- Turns with a joint's output and drives its angle sensor by toothed belt. It also passes the output arm's clamping force to the bearing.
- Datum: joint axis; z = 0 at the arm's face.
- Inside: hub journal, 50 mm.
- At z 7: inner race of a 50 mm bore bearing, to be touched only inside 54 mm diameter.
- Round it: a fixed ring from z 4 to 7 with a 61 mm bore.
- Belt: 3 mm HTD pitch, 3 mm wide, running at z 0.7 to 3.7.
- Sensor: 24-tooth pulley, axis 60.55 mm away, 340° of useful turn. The joint sweeps up to 120°.
- Clamping force about 22 kN.
- 180 needed a year.

The sensor should use most of its turn without running out. Sixty teeth against 24 give 2.5:1, so 120° at the joint becomes 300° of the 340° available. With the axes 60.55 mm apart, that suits a 252 mm belt.

The toothed part is 56.5 mm across and 3.9 mm high, so it carries the belt over its whole width, below the fixed ring's face at z 4. Above it the ring narrows to 54 mm and reaches the race at z 7.

The wall is only 2 mm, yet it carries the clamping force. At the chamfered end about 244 mm² bears on the race, so 22,500 N gives 92 MPa. That suits 7075. I turn the ring from tube, with 0.04 mm of play on the hub, and mill the belt grooves.

The model, in build123d:

```python
"""Pulley ring. The arm clamps it against the bearing's inner ring, and retaining compound holds it until then; it turns the angle sensor."""

import math
from build123d import *

FIT = 0.04
LEAD_IN = 0.5
BEARING_ID = 50
BEARING_Z = 7
INNER_SHOULDER = 54
BELT_PITCH, BIG_TEETH, SMALL_TEETH, PITCH_LINE = 3, 60, 24, 0.38  # HTD 252-3M
BIG_R, SMALL_R = (round(n * BELT_PITCH / math.tau - PITCH_LINE, 2) for n in (BIG_TEETH, SMALL_TEETH))
GROOVE_W = 2
GROOVE_DEPTH = 1.2
TEETH_W = 3.9
UP, DOWN = (0, 0, 1), (0, 0, -1)
LOW = (Align.CENTER, Align.CENTER, Align.MIN)


def at_height(points, z):
    return [(x, y, z) for x, y in points]


def layer(sketch, z0, z1, mode=Mode.ADD):
    extrude(Plane.XY.offset(z0) * sketch, z1 - z0, dir=UP, mode=mode)


def discs(points, d, z0, z1, mode=Mode.ADD):
    with Locations(*at_height(points, z0)):
        Cylinder(d / 2, z1 - z0, align=LOW, mode=mode)


def disc(d, z0, z1, mode=Mode.ADD):
    discs([(0, 0)], d, z0, z1, mode)


def seat(d, mouth, floor):
    """A bore on the axis with a lead-in at its mouth."""
    disc(d, min(mouth, floor), max(mouth, floor), Mode.SUBTRACT)
    with Locations(Plane((0, 0, mouth), z_dir=UP if floor > mouth else DOWN)):
        Cone(d / 2 + LEAD_IN, d / 2, LEAD_IN, align=LOW, mode=Mode.SUBTRACT)


def toothed(radius, teeth):
    with BuildSketch() as sketch:
        Circle(radius)
        with PolarLocations(radius - GROOVE_DEPTH + GROOVE_W, teeth):
            SlotOverall(2 * GROOVE_W, GROOVE_W, mode=Mode.SUBTRACT)
    return sketch.sketch


PULLEY_BORE = BEARING_ID + FIT

with BuildPart() as part:
    layer(toothed(BIG_R, BIG_TEETH), 0, TEETH_W)
    disc(INNER_SHOULDER, TEETH_W, BEARING_Z)
    seat(PULLEY_BORE, BEARING_Z, 0)

result = part.part
```
